The base is the floor and both side walls of a hot-swap server power module; every other piece hangs on it. Datum: front edge, centreline, underside (x, y, z, mm).
- Outside: within 73.5 × 40, 185 long.
- Board standoffs, 5.4 shank: (±31, 4.7), (-29, 159.2), (18.5, 149.3), (-13, 161.5).
- Flush M3 screws, 4.5 heads (y, z): left (6, 18), (56, 32.8), (177, 6.4); right (6, 18), (152, 33.3), (152, 20); floor x -10.2, y 177.
- Fan: 40 square, corner radius 4, centred x 14.3, z 20, behind y 155.5.
- Lid, top at z 39, drops in, slides 5 back; hold its left edge in 5 wide gaps that start at y 7.5, 60, 134.5 and run back.
- Latch inside left wall: 3 mm rivets at y 124, 133, z 20, heads 0.9. Its teeth swing through at y 165–174, z 11–11.8 and 28.2–29.
- Latch pull 100 N.
- 100,000 yearly.

One channel can give the floor, both walls and every fixing, so I make it from 0.8 mm galvanised steel in a progressive die, carried by both ends of its floor. Bends have a 0.8 mm inside radius.

Three hooks, 4.6 mm wide, rise from the left wall and reach 2.5 mm in from its outer face. The lid slides under them, and they hold its left edge down.

The fan reaches the underside, so the floor is cut away below it. The opening is only 38.7 mm wide, because the fan's round corners are narrower at floor level.

The latch's rivet heads would stand outside the case. A seat pressed 1.2 mm inward keeps the 0.9 mm heads 0.3 mm below the surface. At 100 N each rivet bears 50 / (3 × 0.8) = 21 MPa on the sheet. Two slots, 10.6 × 2.4 mm, pass the latch's teeth with room to swing. Countersinks 4.6 mm across take the screw heads flush.

The model, in FreeCAD:

```python
"""Base."""

import math

import FreeCAD as App
import Part
from FreeCAD import Vector

W, L, H = 73.5, 185, 39  # CRPS
T, BEND_R = 0.8, 0.8
BEND_OUT = BEND_R + T
OUTER = W / 2
BEND_X = OUTER - BEND_OUT
LEFT_WALL_H = 37
RIGHT_WALL_H = 38  # it leaves a rim above its top countersink
PLAY = 0.3  # between pressings, and round what they hold
PANEL_T = 1
PANEL_Y = L - PANEL_T
HOOK_Y = (7.5, 60, 134.5)
HOOK_W = 4.6
HOOK_IN = 2.5
EAR_SCREW, LID_SCREW, RIGHT_SCREW = (6, 18), (152, 33.3), (152, 20)  # y, z
FLANGE_SCREW, LEFT_SCREW = (56, 32.8), (177, 6.4)  # y, z
FLOOR_SCREW = (-10.2, 177)
COVER_SCREWS = [(1, *EAR_SCREW), (-1, *EAR_SCREW), (1, *LID_SCREW), (-1, *FLANGE_SCREW)]  # side, y, z
PANEL_SCREWS = [(1, *RIGHT_SCREW), (-1, *LEFT_SCREW)]
CASE_SCREWS = COVER_SCREWS + PANEL_SCREWS
M3_CLEAR = 3.4
SINK_D = 4.6
FAN_L = 28
FAN_X = 14.3
FAN_NOTCH = 39.6
GUARD_T = 0.5
FAN_Y = PANEL_Y - GUARD_T - FAN_L
LATCH_Y = 139
LATCH_Z = 20
SEAT_L, SEAT_W, SEAT_R, SEAT_H, RIVET_D = 17, 9, 2, 1.2, 3
LATCH_RIVETS = (LATCH_Y - 15, LATCH_Y - 6)
CATCH_Y = 174
CATCH_L = 9
CATCH_Z = 9
FRONT_SCREWS = [(-31, 4.7), (31, 4.7)]
REAR_SCREWS, EARTH_AT = [(-29, 159.2), (18.5, 149.3)], (-13, 161.5)
STANDOFF_D = 5.4


def run(*points):
    """Straight edges through points (x, z)."""
    return Part.makePolygon([Vector(x, 0, z) for x, z in points]).Edges


def bend(x, z, r, side_x, side_z):
    """A quarter arc about (x, z), on the given sides of it."""
    d = r * math.sqrt(0.5)
    return Part.Arc(
        Vector(x + side_x * r, 0, z),
        Vector(x + side_x * d, 0, z + side_z * d),
        Vector(x, 0, z + side_z * r),
    ).toShape()


def rounded_box(x, y, z, depth, length, width, r):
    """A box from x on, centred on (y, z), with its edges along x rounded."""
    box = Part.makeBox(depth, length, width, Vector(x, y - length / 2, z - width / 2))
    return box.makeFillet(r, [e for e in box.Edges if abs(e.Curve.Direction.x) > 0.5])


def emboss(depth):
    """The latch seat's flat, SEAT_H deep with walls at 45 degrees, that opens at depth below the left face."""
    lead = T / 2  # straight part outside the opening
    block = rounded_box(
        -OUTER + depth - lead,
        sum(LATCH_RIVETS) / 2,
        LATCH_Z,
        SEAT_H + lead,
        SEAT_L + 2 * SEAT_H,
        SEAT_W + 2 * SEAT_H,
        SEAT_R + SEAT_H,
    )
    flat = max(block.Faces, key=lambda f: f.CenterOfMass.x)
    return block.makeChamfer(SEAT_H, flat.Edges)


def countersunk(at, direction):
    """An M3 clearance hole through the sheet, with a 90 degree countersink at its start."""
    sink = Part.makeCone(SINK_D / 2, M3_CLEAR / 2, (SINK_D - M3_CLEAR) / 2, at, direction)
    return sink.fuse(Part.makeCylinder(M3_CLEAR / 2, T, at, direction))


section = Part.Wire([
    *run((T - OUTER, BEND_OUT), (T - OUTER, LEFT_WALL_H), (-OUTER, LEFT_WALL_H), (-OUTER, BEND_OUT)),
    bend(-BEND_X, BEND_OUT, BEND_OUT, -1, -1),
    *run((-BEND_X, 0), (BEND_X, 0)),
    bend(BEND_X, BEND_OUT, BEND_OUT, 1, -1),
    *run((OUTER, BEND_OUT), (OUTER, RIGHT_WALL_H), (OUTER - T, RIGHT_WALL_H), (OUTER - T, BEND_OUT)),
    bend(BEND_X, BEND_OUT, BEND_R, 1, -1),
    *run((BEND_X, T), (-BEND_X, T)),
    bend(-BEND_X, BEND_OUT, BEND_R, -1, -1),
])
base = Part.Face(section).extrude(Vector(0, L, 0))

# hooks that the cover slides under
section = Part.Wire([
    *run((T - OUTER, H - BEND_OUT), (T - OUTER, LEFT_WALL_H), (-OUTER, LEFT_WALL_H), (-OUTER, H - BEND_OUT)),
    bend(-BEND_X, H - BEND_OUT, BEND_OUT, -1, 1),
    *run((-BEND_X, H), (HOOK_IN - OUTER, H), (HOOK_IN - OUTER, H - T), (-BEND_X, H - T)),
    bend(-BEND_X, H - BEND_OUT, BEND_R, -1, 1),
])
hook = Part.Face(section).extrude(Vector(0, HOOK_W, 0))
for y in HOOK_Y:
    base = base.fuse(hook.translated(Vector(0, y + PLAY, 0)))
base = base.removeSplitter()

fan_notch = Part.makeBox(
    FAN_NOTCH - 0.9, L - FAN_Y + PLAY, T, Vector(FAN_X - FAN_NOTCH / 2, FAN_Y - PLAY, 0)
)
standoffs = [
    Part.makeCylinder(STANDOFF_D / 2, T, Vector(x, y, 0))
    for x, y in [*FRONT_SCREWS, *REAR_SCREWS, EARTH_AT]
]
base = base.cut([fan_notch, *standoffs])

base = base.fuse(emboss(T)).cut(emboss(0))  # the latch's seat

rivets = [
    Part.makeCylinder(RIVET_D / 2 + 0.05, SEAT_H + T, Vector(-OUTER, y, LATCH_Z), Vector(1, 0, 0))
    for y in LATCH_RIVETS
]
catches = [
    rounded_box(
        -OUTER,
        CATCH_Y - CATCH_L / 2 - PLAY,
        LATCH_Z + s * (CATCH_Z - 0.7),
        SEAT_H + T,
        CATCH_L + 1.6,
        2.4,
        0.5,
    )
    for s in (-1, 1)
]
base = base.cut(rivets + catches)

screws = [countersunk(Vector(s * OUTER, y, z), Vector(-s, 0, 0)) for s, y, z in CASE_SCREWS]
screws.append(countersunk(Vector(*FLOOR_SCREW, 0), Vector(0, 0, 1)))
base = base.cut(screws)

result = base.removeSplitter()
Part.show(result)
```
